Two cells lie side by side, opposed, in a plastic holder. At one end the plus contact of one has to be connected to the minus contact of the other.

- Two eyelets with 1.6 mm shanks, 11.6 mm apart, clinch the connection flat against the end wall.
- On one eyelet's axis a conical spring with a 7 mm base presses on it; on the other, an eyelet head of 2.7 mm.
- Between the two, an insulating rib leaves a gap of 1.2 mm to the wall.
- The holder's floor is 5.8 mm below the eyelets' axes.
- It may take up at most 0.4 mm of the cells' length.
- It carries 30 mA for hours at a time, in office air.
- Yearly need: 3,000.

One flat piece does the job: two 7 mm discs joined by a strap, in C260 brass 0.3 mm thick. Flat, it slips through the 1.2 mm gap behind the rib and lies against the wall over its whole length.

The discs match the spring's base, so the spring stands fully on metal. Both ends are alike, and the link can be fitted either way round. The holes are 1.7 mm for the 1.6 mm eyelets, at 11.6 mm centres.

The strap is 1.5 mm wide. Its section of 0.45 mm² carries 30 mA at 0.07 A/mm², so heating is no concern; the width is for handling. Radii of 0.5 mm join it to the discs.

At 3,000 a year the outline is cut by laser, which saves the cost of a die. Tumbling takes off the burr, and nickel plating keeps the contact faces from tarnishing.

The model, in FreeCAD:

```python
"""Series link."""

import FreeCAD as App
import Part
from FreeCAD import Vector

BAY_Y = 5.8
EYELET_HOLE = 1.7
TAG_T, TAG_D, LINK_W = 0.3, 7, 1.5
ROOT_R = 0.5

strip = Part.makeBox(2 * BAY_Y, LINK_W, TAG_T, Vector(-BAY_Y, -LINK_W / 2, 0))
tags = [Part.makeCylinder(TAG_D / 2, TAG_T, Vector(x, 0, 0)) for x in (-BAY_Y, BAY_Y)]
link = strip.multiFuse(tags).removeSplitter()

# Roots where the strip meets the round tags
roots = [
    e for e in link.Edges
    if e.BoundBox.ZLength > TAG_T / 2 and abs(e.CenterOfMass.x) < BAY_Y
]
link = link.makeFillet(ROOT_R, roots)

for x in (-BAY_Y, BAY_Y):
    link = link.cut(Part.makeCylinder(EYELET_HOLE / 2, TAG_T, Vector(x, 0, 0)))

result = link
Part.show(result)
```
